A fuel level sender's arm needs a float that turns it as petrol rises and lets it fall as petrol drains. The datum is the centre of the arm's last bend, 113 mm from the pivot.

- Arm: 2.4 mm wire, bent through 90° at a 4.8 mm centreline radius. A long leg comes from the pivot, and a last leg 19.5 mm long follows the bend.
- The float must not swivel on the wire. A push-on washer 6.4 mm across keeps it on the last leg.
- Submerged lift in petrol (0.74 g/cm³): at least 11.5 N·mm about the pivot, twice the wire's weight and friction.
- Room: 40 mm forward of the wire, 30 mm outward from the pivot.
- It must stay buoyant for years in petrol and ethanol, at −40 to 80 °C.
- 100,000 a year.

A hollow float sinks once its joint leaks, so this one is solid closed-cell foam with a specific gravity of 0.18, ordered in a fuel-proof nitrile grade.

It is a cylinder 26.5 mm across and 46 mm long, or about 24.5 cm³ after its cuts. Lift is 24.5 × (0.74 − 0.18) = 13.7 g, which gives 15 N·mm at 112 mm.

The wire's last bend lies inside the body, centred on its axis. A 2.5 mm bore takes the last leg, and a 2.6 mm slot fits over the long leg and stops the float from swivelling. A flat, 7.2 mm wide, seats the washer.

The foam cures in a mould split along the axis, which leaves a fine seam all round. A slide forms the slot and bore, so the skin stays closed there too.

CAD program (FreeCAD, mm):

```python
"""Float."""

import math

import FreeCAD as App
import Part
from FreeCAD import Vector

WIRE = 2.4
BEND_R = 4.8
FLOAT_D, CROWN, FLASH_W, FLASH_H = 26.5, 1, 0.4, 0.3
FLOAT_FRONT, FLOAT_BACK = 28, 18  # its length before and behind the wire
FLOAT_BORE, FLOAT_SLOT, SEAT_X, SEAT_W = 2.5, 2.6, -10.9, 7.2
FILLET = 0.6


def line(a, b):
    return Part.LineSegment(a, b).toShape()


def arc(a, b, c):
    return Part.Arc(a, b, c).toShape()


def face(edges):
    return Part.Face(Part.Wire(edges))


def float_passage(reach=FLOAT_D):
    """The float's slot, which keys it on the long leg, and its bore for the last leg"""
    top = BEND_R + FLOAT_SLOT / 2
    inner_r = BEND_R - FLOAT_SLOT / 2
    inner_x = BEND_R - WIRE / 2
    z = -FLOAT_SLOT / 2
    points = [
        Vector(inner_x - inner_r, inner_r, z),
        Vector(0, inner_r, z),
        Vector(0, top, z),
        Vector(reach, top, z),
        Vector(reach, top - FLOAT_D, z),
        Vector(inner_x, top - FLOAT_D, z),
        Vector(inner_x, 0, z),
    ]
    edges = [line(a, b) for a, b in zip(points, points[1:])]
    d = inner_r * math.sqrt(0.5)
    edges.append(arc(points[-1], Vector(inner_x - inner_r + d, d, z), points[0]))
    slot = face(edges).extrude(Vector(0, 0, FLOAT_SLOT))
    bore = Part.makeCylinder(FLOAT_BORE / 2, 1 - SEAT_X, Vector(0, BEND_R, 0), Vector(-1, 0, 0))
    return slot.fuse(bore)


r = FLOAT_D / 2
crown_r = (r**2 + CROWN**2) / (2 * CROWN)


def crown_z(x, grow=0):
    """Height of the crowned front at x, grown outwards"""
    return crown_r - FLOAT_FRONT - math.sqrt((crown_r + grow) ** 2 - x**2)


def rim(grow=0):
    """Side of the float with its two fillets, from crown to back, grown outwards"""
    x, radius = r - FILLET, FILLET + grow
    front, back = crown_z(x, -FILLET), FLOAT_BACK - FILLET
    start = math.asin(x / (crown_r - FILLET)) - math.pi / 2

    def at(z, angle):
        return Vector(x + radius * math.cos(angle), 0, z + radius * math.sin(angle))

    return [
        arc(at(front, start), at(front, start / 2), at(front, 0)),
        line(at(front, 0), at(back, 0)),
        arc(at(back, 0), at(back, math.pi / 4), at(back, math.pi / 2)),
    ]


side = rim()
front, back = side[0].Vertexes[0].Point, side[-1].Vertexes[-1].Point
nose, tail = Vector(0, 0, -FLOAT_FRONT), Vector(0, 0, FLOAT_BACK)
section = face(
    side
    + [
        line(back, tail),
        line(tail, nose),
        arc(nose, Vector(front.x / 2, 0, crown_z(front.x / 2)), front),
    ]
)
body = section.revolve(Vector(0, 0, 0), Vector(0, 0, 1), 360)

# Mould seam all round
side = rim(FLASH_H)
front, back = side[0].Vertexes[0].Point, side[-1].Vertexes[-1].Point
seam = face(
    side
    + [line(back, Vector(-back.x, 0, back.z))]
    + [edge.rotated(Vector(0, 0, 0), Vector(0, 0, 1), 180) for edge in reversed(side)]
    + [arc(Vector(-front.x, 0, front.z), Vector(0, 0, -FLOAT_FRONT - FLASH_H), front)]
)
seam.translate(Vector(0, -FLASH_W / 2, 0))
body = body.fuse(seam.extrude(Vector(0, FLASH_W, 0)))
body = body.cut(float_passage())

# Seat of the retainer
seat = Part.makeBox(r, r, SEAT_W, Vector(SEAT_X - r, BEND_R - SEAT_W / 2, -SEAT_W / 2))

result = body.cut(seat).removeSplitter()
Part.show(result)
```
